Inside the barrel of a hydraulic steering ram, this tube is the surface that the piston runs in, and oil for the rod side has to travel along its outside. The piston and its seal are made for a 40 mm bore; the barrel around it has a 47 mm bore. It is clamped between two shoulders 337.5 mm apart. At the rear a 39.92 mm pilot enters it by 7 mm, with an O-ring 3 to 5 mm in; at the front a 39.86 mm pilot enters by 6.5 mm. Fully out, the piston rests on the front pilot's end with a 35 mm nose, 4.5 mm long. Pressure reaches 95 bar inside or 125 bar outside, with the other side near zero. Flow is up to 94 cm³/s. Yearly need: 400.

The tube sees pressure from both sides, and the outside case is the harder one. With a 45 mm outside diameter the wall is 2.5 mm, and 125 bar gives 12.5 × 45/(2 × 2.5) = 113 MPa of hoop compression, well inside what 6061-T6 takes. That leaves a 1 mm gap to the barrel, 145 mm² in all, for the oil.

Four 4 mm holes let the oil in at the front, 50 mm² together, so the fastest flow passes at under 2 m/s. They sit 8.75 mm from the end, just clear of the pilot and over the piston's narrow nose, so they stay open at full stroke.

It is turned from tube, and the bore is honed and anodised for the seal. The rear mouth opens to 41 mm over 1.4 mm, because the piston's seal and the O-ring enter there. The front has only a 0.3 mm chamfer and keeps its full bore for the pilot.

CAD program (FreeCAD, mm):

```python
"""Liner."""

import FreeCAD as App
import Part
from FreeCAD import Vector

NOSE = 457
BARREL_START = 56
CAP_L = 16
SEAM = 0.5  # the gland tightens on the liner, and the seam at its cap takes up the tubes' errors of length, 0.2 on each
BARREL_L = NOSE - CAP_L - SEAM - BARREL_START
SPIGOT_LAND = 21.5
NECK_END = 26
BORE = 40
LINER_D = 45
LINER_EDGE = 0.3
LINER_HOLE = 4
LINER_HOLE_AT = 8.75
LINER_L = BARREL_L + SEAM - NECK_END - SPIGOT_LAND


def half_section(points):
    """The face of a turned piece about Z, from the (diameter, z) of each corner."""
    corners = [Vector(d / 2, 0, z) for d, z in points]
    return Part.Face(Part.makePolygon(corners + corners[:1]))


def cross_holes(shape, d, heights, length, directions):
    for z in heights:
        for way in directions:
            start = Vector(0, 0, z) - way * (length / 2)
            shape = shape.cut(Part.makeCylinder(d / 2, length, start, way))
    return shape


LINER_MOUTHS = [(BORE + 1, 1.4), (BORE + 2 * LINER_EDGE, LINER_EDGE)]  # the seals enter at the rear; the front keeps its bore for the gland's pilot

(rear_d, rear_depth), (front_d, front_depth) = LINER_MOUTHS
liner = half_section([
    (rear_d, 0),
    (LINER_D - 2 * LINER_EDGE, 0),
    (LINER_D, LINER_EDGE),
    (LINER_D, LINER_L - LINER_EDGE),
    (LINER_D - 2 * LINER_EDGE, LINER_L),
    (front_d, LINER_L),
    (BORE, LINER_L - front_depth),
    (BORE, rear_depth),
]).revolve(Vector(0, 0, 0), Vector(0, 0, 1), 360)
liner = cross_holes(liner, LINER_HOLE, [LINER_L - LINER_HOLE_AT], LINER_D + 1, (Vector(1, 0, 0), Vector(0, 1, 0)))

result = liner
Part.show(result)
```
